The bottom plate of a slide-in drum weapon, 120 a year, 9 g at most. y 0 is its rear edge, against the robot's front wall; forward is negative.

The drum needs |x| < 40 open, ahead of y -7. Glued side walls, 3 thick, have outer faces from (±89.3, 0) to (±70.5, -46.5), with 9.5 mm tabs centred 13.5 and 32.5 along from the rear. The weapon's top plate is glued to both walls and joins them. Nose plates have tabs 11.5 wide at x ±55.5, y -46.5 to -43.5, and must slide out forwards.

The weapon slides in rearward over two fixed guide keys at x ±47.5. Each is 3 thick, reaches from y -21 to -7, and stands 2.6 above this plate's underside. An M3 screw a side comes up at (±55.5, -7).

Motor supports stand on the plate at x ±45 and ±61, with a motor through each pair that loses 2 W. Blows from below reach 100 N.

The plate is two separate prongs, one on each side of the drum, with no bar behind it. Both are the same piece, turned over for the right side, so 240 are cut a year. The program draws the left one. They are 3 mm MDF, cut by laser, and weigh about 3.4 g each, 6.8 g together.

The guide keys decide the main cut. They stand in the way as the weapon slides home, so their slots are open to the rear. They are 3.4 mm wide, with 0.6 mm chamfers at the mouth, and end at y -21.2, just past the keys.

The nose plates' notches are open to the front, so the plates slide out. Notches for the walls' tabs have 0.2 mm of play for glue. The screw holes are 3.4 mm, so that an M3 screw finds its thread.

A slot of 22 x 8 mm under each motor lets air in. It lies between the supports, so a blow from below still passes up into them. A rear bar 4.5 mm deep would make one piece of the prongs, but even with its ends held fast, 100 N gives 100 × 80 / 8 / 6.75 = 148 MPa and breaks it: MDF bears about 30 MPa, a fifth of that. So the 80 mm between x ±40 are left open; the weapon's top joins the two prongs through their walls, and each prong has its own screw. Between each key's slot and the opening, a strip 5.8 mm wide ends free at the rear. The support at x ±45 stands along it and backs it against a blow from below.

CAD program (FreeCAD, mm):

```python
"""Module floor: the left one of its two prongs. The right one is the same piece, turned over."""

from math import cos, radians, sin, tan

import FreeCAD as App
import Part
from FreeCAD import Vector

T = 3  # MDF
PLAY = 0.2  # of a wall's or nose plate's tab in its notch
SLIDE = 0.4  # of a guide key in its slot
M3_FREE = 3.4  # for a screw that must find a block
BLOCK = 8
BLOCK_OFF = (T + BLOCK) / 2  # from a panel's middle to its screw
NOSE_Y = -46.5
NOSE_X = (40, 70.5)
PRONG_ANGLE = 22
PRONG_TABS, PRONG_TAB = [13.5, 32.5], 9.5  # along the angled wall, from its rear end
NOSE_TAB_X, NOSE_TAB = 55.5, 11.5
CRADLE_X = (45, 61)
MODULE_SCREW_AT = (CRADLE_X[1] - BLOCK_OFF, -7)
MODULE_VENT, MODULE_VENT_AT = (8, 22), (55, -29)  # under each motor
KEY_X = 47.5
KEY_BIT, KEY_BIT_Y = 14, -14
LEAD_IN = 0.6


def prong_x(y, inset=0):
    """The outer face of the angled wall at y, or a line so far inside it."""
    return NOSE_X[1] + (y - NOSE_Y) * tan(radians(PRONG_ANGLE)) - inset / cos(radians(PRONG_ANGLE))


def along_prong(distance):
    return Vector(prong_x(0) - distance * sin(radians(PRONG_ANGLE)), -distance * cos(radians(PRONG_ANGLE)), 0)


def prism(*points):
    corners = [Vector(x, y, 0) for x, y in points]
    return Part.Face(Part.makePolygon(corners + corners[:1])).extrude(Vector(0, 0, T))


def centred_box(width, length):
    return Part.makeBox(width, length, T, Vector(-width / 2, -length / 2, 0))


def vent(width, length):
    """A slot with round ends, along y."""
    r = width / 2
    s = length / 2 - r
    a, b, c, d = Vector(r, -s, 0), Vector(r, s, 0), Vector(-r, s, 0), Vector(-r, -s, 0)
    wire = Part.Wire([
        Part.LineSegment(a, b).toShape(),
        Part.Arc(b, Vector(0, s + r, 0), c).toShape(),
        Part.LineSegment(c, d).toShape(),
        Part.Arc(d, Vector(0, -s - r, 0), a).toShape(),
    ])
    return Part.Face(wire).extrude(Vector(0, 0, T))


def module_plate():
    """The prong with its notches; the guide key's slot is still closed to the rear."""
    # no bar joins the prongs: a blow from below would break it
    plate = prism((NOSE_X[0], 0), (NOSE_X[0], NOSE_Y), (NOSE_X[1], NOSE_Y), (prong_x(0), 0))
    plate = plate.cut(centred_box(NOSE_TAB + PLAY, 2 * T).translated(Vector(NOSE_TAB_X, NOSE_Y, 0)))
    for at in PRONG_TABS:
        notch = centred_box(2 * T, PRONG_TAB + PLAY)
        notch.rotate(Vector(0, 0, 0), Vector(0, 0, 1), -PRONG_ANGLE)
        notch.translate(along_prong(at))
        plate = plate.cut(notch)
    return plate.cut(centred_box(T + SLIDE, KEY_BIT + SLIDE).translated(Vector(KEY_X, KEY_BIT_Y, 0)))


plate = module_plate()
half = (T + SLIDE) / 2
plate = plate.cut(prism(
    (KEY_X - half, KEY_BIT_Y),
    (KEY_X + half, KEY_BIT_Y),
    (KEY_X + half, -LEAD_IN),
    (KEY_X + half + LEAD_IN, 0),
    (KEY_X - half - LEAD_IN, 0),
    (KEY_X - half, -LEAD_IN),
))  # open to the rear
plate = plate.cut(Part.makeCylinder(M3_FREE / 2, T, Vector(*MODULE_SCREW_AT, 0)))
plate = plate.cut(vent(*MODULE_VENT).translated(Vector(*MODULE_VENT_AT, 0)))

result = plate.removeSplitter()
Part.show(result)
```
